A servo motor lies inside a tilting cradle, and its encoder pokes out through the back cover. A housing must keep coolant off it.

- Cover: 3 mm steel, with an opening 122 mm square; the housing stays on the cover for good.
- Encoder: 96 mm across, 8 mm to one side of the opening's centre. It stands 2 mm out of the cover; other makes reach up to 40 mm further.
- Cover screws: the nearest heads begin 73 mm from the opening's centre.
- Swing: the tilt axis lies 139 mm above the opening's centre and 173 mm in front of the cover's outer face. Nothing may reach more than 320 mm from that axis.
- Coolant jets and chips from all sides; no load.
- 60 a year.

What is wanted is a light, tight box with one open side. Sixty a year do not repay a drawing tool, so it is cut by laser from 2 mm DC01 and bent up as a tray, with its four corners seamed by welding.

It is 132 mm square outside. The walls so stand 5 mm beyond the opening on each side, which lets them be welded to solid cover, and they keep 7 mm from the nearest screw heads. Inside, 128 mm leave the encoder 8 mm on its closer side.

The depth is 49 mm. Behind the present encoder that leaves 45 mm, so the longest alternative still clears by 5. The outer lower corner then lies √(205² + 222²) = 302 mm from the tilt axis, inside the 320 allowed.

A welded joint needs neither screws nor a gasket. Box and cover are painted together afterwards.

The model, in CadQuery:

```python
"""Motor box, drawn about the centre of the cover's opening. z = 0 is the outside of its closed end; the rim at z = 49 meets the cover's outer face."""

import math
import cadquery as cq


def flange(reach, half, depth, gauge):
    """A wall bent up off the floor's +x edge, at an inside radius of one gauge."""
    rise = 2 * gauge
    s = math.sqrt(0.5)
    bend = (
        cq.Workplane("XZ", origin=(0, half, 0))
        .moveTo(reach, 0)
        .threePointArc((reach + rise * s, rise - rise * s), (reach + rise, rise))
        .lineTo(reach + gauge, rise)
        .threePointArc((reach + gauge * s, rise - gauge * s), (reach, gauge))
        .close()
        .extrude(2 * half)
    )
    lap = gauge - 0.2
    wall = (
        cq.Workplane("YZ", origin=(reach + gauge, 0, 0))
        .polyline([
            (-half, rise),
            (half, rise),
            (half + lap, rise + lap),
            (half + lap, depth),
            (-half - lap, depth),
            (-half - lap, rise + lap),
        ])
        .close()
        .extrude(gauge)
    )
    return bend.union(wall)


def tray(length, width, depth, gauge):
    """Floor and four walls of an open box; the corners are seamed by welding."""
    a, b = length / 2 - 2 * gauge, width / 2 - 2 * gauge
    body = cq.Workplane("XY").box(2 * a, 2 * b, gauge, centered=(True, True, False))
    for angle, reach, half in ((0, a, b), (90, b, a), (180, a, b), (270, b, a)):
        body = body.union(flange(reach, half, depth, gauge).rotate((0, 0, 0), (0, 0, 1), angle))
    return body


THIN_SHEET = 2
MOTOR_BOX = (132, 132, 49)


result = tray(*MOTOR_BOX, THIN_SHEET)
```
